The main shaft of a circuit breaker turns 22° to open, and an oil damper has to stop it. An arm passes the blow to the damper's rod and sets where the shaft rests.
- The shaft is 30 mm thick. The rod, 16 mm thick, stands upright 90 mm from the shaft's axis.
- With the breaker open, the rod's flat end stands 5 mm above the level of the shaft's axis and carries the arm. The contacts hang on 40 mm cranks, and their gap depends on this position.
- The arm meets the rod 12 mm higher, about 8° before the end, and must press near its middle throughout.
- The damper pushes back with up to 4.0 kN.
- Along the shaft, 27 mm are free on one side of the rod's axis and 50 mm on the other.
- Dry air, -40 to +40 °C, 10,000 blows.
- 800 a year.

The damper's 4.0 kN at 90 mm put 360 N m on the hub, and the toe is struck 10,000 times. So I mill the lever from 16MnCr5 flat bar, case-harden it and grind its bore.

The arm is 15 mm thick and 17 mm deep. Its highest stress is 28 mm from the shaft's axis, where a pin's hole breaks out through the arm's top and leaves a section modulus of 570 mm³: 4,000 × 62 / 570 = 435 MPa, in compression. The core of the hardened steel yields at about 590 MPa, so the arm holds.

The underside lies 5 mm above the shaft's axis and rests flat on the rod when the breaker is open. An error of 1 mm there shifts the contacts by only 40/90 = 0.4 mm. The toe's 10 mm radius is centred above the rod, so the point of contact wanders just 3 mm during the stroke.

Two 8 mm cross pins hold the lever. Each bears 360,000 / (2 × 30) = 6 kN at either side of the shaft; a single pin would bear 12 kN. A boss, 42 mm in diameter and 15 mm long, makes room for the second pin and stays within the 27 mm.

The model, in FreeCAD:

```python
"""Damper lever. Its toe strikes the piston; with the breaker open its underside lies flat on the rod, and sets the contact gap."""

import FreeCAD as App
import Part
from FreeCAD import Vector
from math import cos, radians, sin, sqrt


def polar(radius, angle):
    return Vector(radius * cos(radians(angle)), radius * sin(radians(angle)), 0)


WALL = 4
FOOT_H = 75
FLOOR_Z = FOOT_H + WALL
POLE_X = -63
HUB_R = 22
MAIN_SWING = 22
MAIN_AXIS = (POLE_X - 40, 130)
MAIN_D = 30
HUB_PIN = 8
HUB_PIN_PITCH = 15
LEVER_BOSS_D, LEVER_BOSS_ROUND = 42, 0.5  # the boss carries the second pin
HUB_PIN_WAY = 60  # the pins' angle from level, with the breaker closed
SHAFT_LEVER_T = 15
DAMPER_ARM = 90
DAMPER_STROKE = 12
DAMPER_TOE_R = 10
DAMPER_FOOT_T = 5
PISTON_COLLAR = 19
PISTON_PROUD = 3
PISTON_Z = DAMPER_FOOT_T + DAMPER_STROKE
DAMPER_CAP_HEAD = 6
DAMPER_CAP_L = 11
DAMPER_H = PISTON_Z + PISTON_COLLAR + DAMPER_CAP_L
PISTON_L = DAMPER_H + DAMPER_CAP_HEAD + PISTON_PROUD - DAMPER_FOOT_T


def cross_hole(part, diameter, z, angle=90, length=60):
    """Drills the part through its axis, for a pin."""
    start = Vector(0, 0, z) - polar(length / 2, angle)
    return part.cut(Part.makeCylinder(diameter / 2, length, start, polar(1, angle)))


LEVER_HUB_PINS = (0, HUB_PIN_PITCH)


def pinned_hub(part, lever_angle):
    """Lengthens the lever's hub to the front by a boss, bores it for the shaft, and drills it for both pins."""
    face_z = SHAFT_LEVER_T / 2
    boss = Part.makeCylinder(LEVER_BOSS_D / 2, HUB_PIN_PITCH, Vector(0, 0, face_z))
    part = part.fuse(boss).removeSplitter()
    rims = [e for e in part.Edges
            if isinstance(e.Curve, Part.Circle)
            and abs(2 * e.Curve.Radius - LEVER_BOSS_D) < 1e-3
            and abs(e.CenterOfMass.z - face_z) < 1e-3]
    part = part.makeFillet(LEVER_BOSS_ROUND, rims)
    part = part.cut(Part.makeCylinder(MAIN_D / 2, SHAFT_LEVER_T + HUB_PIN_PITCH + 2, Vector(0, 0, -face_z - 1)))
    for z in LEVER_HUB_PINS:
        part = cross_hole(part, HUB_PIN, z, HUB_PIN_WAY - lever_angle, 4 * HUB_R)
    return part


sole, toe = FLOOR_Z + DAMPER_FOOT_T + PISTON_L - MAIN_AXIS[1], DAMPER_ARM + DAMPER_TOE_R
top_r = 6
blend_r = 12

# The blend touches the underside of the arm and the round of the hub
blend_y = sole - blend_r
blend_x = sqrt((HUB_R + blend_r) ** 2 - blend_y ** 2)
blend_centre = Vector(blend_x, blend_y, 0)
on_sole = Vector(blend_x, sole, 0)
on_hub = blend_centre * (HUB_R / (HUB_R + blend_r))
blend_mid = blend_centre + ((on_sole - blend_centre) + (on_hub - blend_centre)).normalize() * blend_r

toe_low = Vector(toe - DAMPER_TOE_R, sole, 0)
toe_front = Vector(toe, sole + DAMPER_TOE_R, 0)
top_front = Vector(toe, HUB_R - top_r, 0)
top_end = Vector(toe - top_r, HUB_R, 0)
hub_top = Vector(0, HUB_R, 0)

profile = Part.Wire([
    Part.LineSegment(on_sole, toe_low).toShape(),
    Part.Arc(toe_low, Vector(toe - DAMPER_TOE_R, sole + DAMPER_TOE_R, 0) + polar(DAMPER_TOE_R, -45), toe_front).toShape(),
    Part.LineSegment(toe_front, top_front).toShape(),
    Part.Arc(top_front, Vector(toe - top_r, HUB_R - top_r, 0) + polar(top_r, 45), top_end).toShape(),
    Part.LineSegment(top_end, hub_top).toShape(),
    Part.Arc(hub_top, Vector(-HUB_R, 0, 0), on_hub).toShape(),
    Part.Arc(on_hub, blend_mid, on_sole).toShape(),
])
profile.translate(Vector(0, 0, -SHAFT_LEVER_T / 2))
lever = Part.Face(profile).extrude(Vector(0, 0, SHAFT_LEVER_T))
lever = pinned_hub(lever, MAIN_SWING)

result = lever
Part.show(result)
```
